- Ties one jaw of a pneumatic gripper to a central lever, so that both jaws move by the same amount.
- Two pivots 162.1 mm apart, each a shoulder screw 9.96 mm in diameter.
- Heights are from the jaw's top face. At the jaw, the screw head's underside is at 8. At the lever, the face is at −0.5 and the head at 7.5.
- Motion: the lever end swings through 91°; the link itself tilts by only about 4° each way.
- Load: up to 1,010 N, push or pull, when one jaw is blocked and the cylinder keeps driving the other.
- Coolant mist and chips; grease at assembly only.
- Two per gripper, 1,600 a year.

The link is a straight flat bar with round ends, so it has no front or back and fits either jaw. It is laser cut from 6 mm S235.

The usable height runs from the jaw's face at 0 to the lower screw head at 7.5. A 6 mm plate leaves 1.5 mm, so neither head pinches it even if jaw and lever sit slightly out of level.

The bar is 28 mm wide with 10 mm holes. Beside a hole, 18 × 6 mm remain, and 1,010 N give 9 MPa. The pressure on the pin is 1,010 / (10 × 6) = 17 MPa, low enough for slow swinging without a bush.

The holes set the centring, so they are finished to 10 mm at 162.1 mm centres, 0.04 larger than the pins. The plate is blackened against rust, which adds no thickness that would tighten them.

The part in FreeCAD (millimetres):

```python
"""Centring link."""

import math
import FreeCAD as App
import Part
from FreeCAD import Vector


def polar(radius, angle, x=0, y=0):
    return x + radius * math.cos(math.radians(angle)), y + radius * math.sin(math.radians(angle))


GRIP = dict(travel=80, opening=20)
LEVER = dict(half=70, pin=(58, 192), link=6)  # the central lever; link is the thickness of this bar
LEVER_ANGLE = math.degrees(math.asin((GRIP["travel"] - GRIP["opening"]) / 2 / LEVER["half"]))
LINK_RUN = Vector(*LEVER["pin"]) - Vector(*polar(LEVER["half"], LEVER_ANGLE))

length = LINK_RUN.Length
radius = 28 / 2

outline = Part.Wire([
    Part.LineSegment(Vector(0, -radius, 0), Vector(length, -radius, 0)).toShape(),
    Part.Arc(Vector(length, -radius, 0), Vector(length + radius, 0, 0), Vector(length, radius, 0)).toShape(),
    Part.LineSegment(Vector(length, radius, 0), Vector(0, radius, 0)).toShape(),
    Part.Arc(Vector(0, radius, 0), Vector(-radius, 0, 0), Vector(0, -radius, 0)).toShape(),
])
link = Part.Face(outline).extrude(Vector(0, 0, LEVER["link"]))
for x in (0, length):
    link = link.cut(Part.makeCylinder(5, LEVER["link"] + 2, Vector(x, 0, -1)))

result = link
Part.show(result)
```
